One shaft drives the racks of two telescopic forks from a single gearbox. Distances are from the robot's centre line, the same on both sides unless a side is named.
- Ball bearings 20 x 42 x 12 sit at 100 to 112.
- Pinions with a 20 bore and 6 x 6 x 16 keys sit at 112 to 129. Their teeth, at 123 to 132, mesh at a radius of 24.
- The gearbox's hollow output, bore 25 with a keyway for an 8 x 7 key, lies at 4 to 94 on the left side only.
- Guards close the ends at 132.8.
- A torque limiter slips at 75 N m. Should one fork jam, all of that goes to one pinion.
- The shaft makes about five turns each way per stroke, at up to 60 rpm.
- 300 a year.

The jam is the load case. 75 N m at a radius of 24 is 3.1 kN on the teeth, or 3.3 kN with their 20 degree pressure angle, acting 21.5 outside the bearing's middle. On 20 diameter that is 91 MPa in bending and 48 in torsion, or 123 combined. C45 stands that unhardened.

I turn the shaft from 28 bar, with both journals at 20, and grind the middle to 24.96, so the gearbox slides on. Bright 25 bar may already be under 24.96, and would not clean up. The steps at 100 locate the bearings. A circlip in a groove at 129.1 holds each pinion, and the shaft ends at 132, just inside the guards.

The three keyseats are milled in line in one clamping, which also sets both pinions alike. The gearbox's key is 50 long and lightly loaded. The pinions' keys are the tightest place: 2.5 x 10 of flank bears 150 MPa with the torque shared, and 300 in a jam.

The part in build123d (millimetres):

```python
"""Cross shaft, drawn upright: z = 0 is the robot's centre line, and the robot's left is -z."""

import math
from build123d import *

SIDES = (-1, 1)
UP = (0, 0, 1)
RIGHT = (1, 0, 0)
FORE = (0, 1, 0)
LEAD_IN = 0.5
REACH_BOX = (76, 88, 60, 5)
SHAFT_D, SHAFT_END_D, SHAFT_SHOULDER, SHAFT_HALF = 25, 20, 100, 132
PINION_X = 123
PINION_W = 9
PINION_RECESS = 3
PINION_KEY, PINION_KEY_X, SHAFT_KEY = (6, 6, 16, 3.5), 120.3, (8, 7, 50, 4)  # width, height, length, depth in the shaft
REACH_BOX_X = -6  # its mounting face
RUNNING = 0.04  # play of the shaft in the gearbox's bore


def at(x=0, y=0, z=0, axis=UP, across=None):
    """A place whose own z points along axis."""
    return Location(Plane((x, y, z), x_dir=across or (FORE if abs(Vector(axis).X) > 0.99 else RIGHT if abs(Vector(axis).X) < 0.01 else UP), z_dir=axis))


def path(corners, close=False):
    """Lines and arcs through corners, each (x, y) or (x, y, radius)."""
    points, runs = [Vector(c[0], c[1]) for c in corners], []
    for i, (corner, p) in enumerate(zip(corners, points)):
        if len(corner) > 2 and corner[2]:
            a, b = (points[i - 1] - p).normalized(), (points[(i + 1) % len(points)] - p).normalized()
            half, r = math.radians(a.get_angle(b)) / 2, corner[2]
            runs.append((p + a * (r / math.tan(half)), p + (a + b).normalized() * (r / math.sin(half) - r), p + b * (r / math.tan(half))))
        else:
            runs.append((p,))
    edges = []
    for i, run in enumerate(runs):
        if len(run) == 3:
            edges.append(Edge.make_three_point_arc(*run))
        following = runs[(i + 1) % len(runs)][0]
        if (close or i + 1 < len(runs)) and (following - run[-1]).length > 1e-6:
            edges.append(Edge.make_line(run[-1], following))
    return Wire(edges)


def outline(corners):
    return Face(path(corners, close=True))


def half_section(*corners):
    """Corners (radius, z), to be revolved about z."""
    return Plane.XZ * outline(corners)


def keyseat(place, key):
    """A closed seat along the place's x, sunk from the shaft's crown."""
    add(place * Solid.extrude(Face(path([(x * key[2] / 2, y * key[0] / 2, key[0] / 2) for x, y in ((1, 1), (-1, 1), (-1, -1), (1, -1))], close=True)), (0, 0, -key[3])), mode=Mode.SUBTRACT)


CLIP_GROOVE = PINION_X + PINION_W - PINION_RECESS + 0.1
REACH_BOX_MIDDLE = REACH_BOX_X - REACH_BOX[0] / 2

r, big = SHAFT_END_D / 2, (SHAFT_D - RUNNING) / 2
end = [(big, SHAFT_SHOULDER - LEAD_IN), (big - LEAD_IN, SHAFT_SHOULDER), (r, SHAFT_SHOULDER), (r, CLIP_GROOVE), (r - 0.5, CLIP_GROOVE), (r - 0.5, CLIP_GROOVE + 1.3), (r, CLIP_GROOVE + 1.3),
       (r, SHAFT_HALF - LEAD_IN), (r - LEAD_IN, SHAFT_HALF), (0, SHAFT_HALF)]
with BuildPart() as shaft:
    revolve(half_section(*end, *[(x, -z) for x, z in reversed(end)]), Axis.Z)
    keyseat(at(big, 0, REACH_BOX_MIDDLE, RIGHT, UP), SHAFT_KEY)
    for s in SIDES:
        keyseat(at(r, 0, s * PINION_KEY_X, RIGHT, UP), PINION_KEY)

result = shaft.part
```
